Each of the four wheels on a wooden toy rover needs a raised rim on its outer side, which makes 120,000 rims a year. On the tread's flat outer face sits a centred plywood disc, 19 mm across and 2 mm thick; the rim locates on that disc and lies against the tread. The tread measures 26.6 mm across between its lugs, and the rim must stay inside that so it never touches the ground. Customers fit it by hand without glue, and it has to stay on when a fingertip pushes it with 1 N.

The rim has to stand clearly above a 2 mm disc, so it is cut from 4 mm plywood and rises 2 mm past the disc's face. A laser cuts it as a plain ring. At 26 mm across it stays 0.3 mm inside the tread's root all round.

The bore is the joint. A full 19 mm circle cut tight would need far more force. Instead, four flats 0.6 mm long stand 18.92 mm apart and crush on the disc by 0.08 mm. Beyond about 1.2 mm from each flat, the arcs between them stand clear. The push should stay light enough for fingers, and the grip is spread at four points so the ring centres itself. About 3.5 mm of wood remains between bore and rim.

The part in build123d (millimetres):

```python
"""Wheel ring. Pushed over the spoke disc until it lies on the tread."""

from build123d import *

HEAVY_PLY = 4.0  # the ring's sheet
GRIP, GRIP_FLAT = 0.08, 0.6  # how much closer than the disc's diameter the bore's opposite flats stand, and the length of each flat
RING_R, RING_BORE_R = 13, 9.5


def grip_hole(at, d):
    """Four narrow flats crush on what is pushed in; the arcs between them stand clear."""
    with Locations(at):
        RectangleRounded(d - GRIP, d - GRIP, (d - GRIP - GRIP_FLAT) / 2, mode=Mode.SUBTRACT)


with BuildPart() as piece:
    with BuildSketch():
        Circle(RING_R)
        grip_hole((0, 0), 2 * RING_BORE_R)
    extrude(amount=HEAVY_PLY)

result = piece.part
```
